Ten of these are needed a year, two per device. Each guides a small plastic rack that sets the height of a surface under someone's palm.

Take z = 0 on the underside of a 2 mm base plate, z up along the rack's travel, x toward the pinion.
- The rack's body is 6.5 mm wide, from x = -2.5 to 3.6, with teeth out to 6.1. Each flank has a groove along its whole length, 1.6 mm wide and 1 mm deep, centred on x = 1.2.
- The pinion's axis is at x = 14, z = -10.6, and its tip radius is 10.1 mm. It pushes the rack back with about 6 N.
- A push on the corner of the surface loads the guide with up to 55 N across and 42 N toward the pinion.
- The base plate has a window from x = -4.55 to 3.55, 9.6 mm wide. From there to x = 6.6 it is 7.3 mm wide.
- The rack runs greased and must not bind.

The rack must be held on three sides and left open to its pinion, which makes the guide a C-shaped channel. I print it in PLA, standing upright, so that the sliding faces and keys are square to the bed.

The channel is 6.8 mm wide, 0.15 mm of play a side. Its back wall, 4.35 mm thick, takes the pinion's thrust. The block is 11 mm high, so that it reaches 0.4 mm below the mesh point and backs the rack there. Its front ends at x = 3.4, behind the tooth roots and 0.5 mm clear of the pinion.

Two keys, 1.3 mm wide, run in the rack's grooves and stop it from tipping forward out of the open side. The 55 N sideways push comes from a leaning rack, so it bears on the lower end of a side wall, not over the block's whole height. If the lowest 5 mm carry it, 3.1 mm from the back wall, a 2.35 mm side wall would bend to 55 x 3.1 / (5 x 2.35² / 6) = 37 MPa, and the rack's pull on the key adds to that. PLA breaks at about 50 MPa, and sooner at a sharp inner corner, so the side walls are 3.35 mm thick, which brings the 37 MPa down to 18. Even if one key takes all of the 42 N, 2.2 mm from the middle of its wall, it adds 42 x 2.2 / (5 x 3.35² / 6) + 42 / (5 x 3.35) = 12 MPa. The back wall holds the side wall and bends with it. At 2.85 mm it too would see 37 MPa, and 4 more from the direct pull. At 4.35 mm its middle lies 5.3 mm from the push, which makes 55 x 5.3 / (5 x 4.35² / 6) = 18 MPa, with 2.5 from the direct pull and up to 42 x 2.2 / (5 x 4.35² / 6) = 6 from the key. So the block under the plate is 13.5 mm wide and its back lies at x = -7, while the collar is 9.3 mm wide and begins at x = -4.4, to fit the window.

A collar 2 mm high fills the base plate's window and locates the guide before it is glued.

CAD program (CadQuery, mm):

```python
"""Rack guide. z = 0 against the base plate's underside."""

import cadquery as cq

SLIDE_GAP = 0.2
GUIDE_GAP = 0.15
BASE_T = 2
MODULE = 1.125
PINION_TEETH = 16
PITCH_R = MODULE * PINION_TEETH / 2
PINION_X = 14
RACK_W = 6.5
RACK_BACK = -2.5
RACK_LINE = PINION_X - PITCH_R
RACK_TIP = RACK_LINE + MODULE
GROOVE_X, GROOVE_W, GROOVE_DEEP = 1.2, 1.6, 1
BLOCK_BACK, BLOCK_FRONT, BLOCK_W, BLOCK_H = -7, 3.4, 13.5, 11  # a leaning rack bends the walls at their lower end
COLLAR_BACK, COLLAR_W = -4.4, 9.3  # the guide's collar stands in the base plate

block = cq.Workplane("XY", origin=(BLOCK_BACK, 0, -BLOCK_H)).box(
    BLOCK_FRONT - BLOCK_BACK, BLOCK_W, BLOCK_H, centered=(False, True, False)
)
collar = cq.Workplane("XY", origin=(COLLAR_BACK, 0, 0)).box(
    BLOCK_FRONT - COLLAR_BACK, COLLAR_W, BASE_T, centered=(False, True, False)
)
slot = cq.Workplane("XY", origin=(RACK_BACK - GUIDE_GAP, 0, -BLOCK_H)).box(
    RACK_TIP - RACK_BACK, RACK_W + 2 * GUIDE_GAP, BLOCK_H + BASE_T, centered=(False, True, False)
)
keys = (
    cq.Workplane("XY", origin=(0, 0, -BLOCK_H))
    .pushPoints([(GROOVE_X, side * RACK_W / 2) for side in (-1, 1)])
    .rect(GROOVE_W - 2 * GUIDE_GAP, 2 * (GROOVE_DEEP - SLIDE_GAP))
    .extrude(BLOCK_H + BASE_T)
)

result = block.union(collar).cut(slot).union(keys)
```
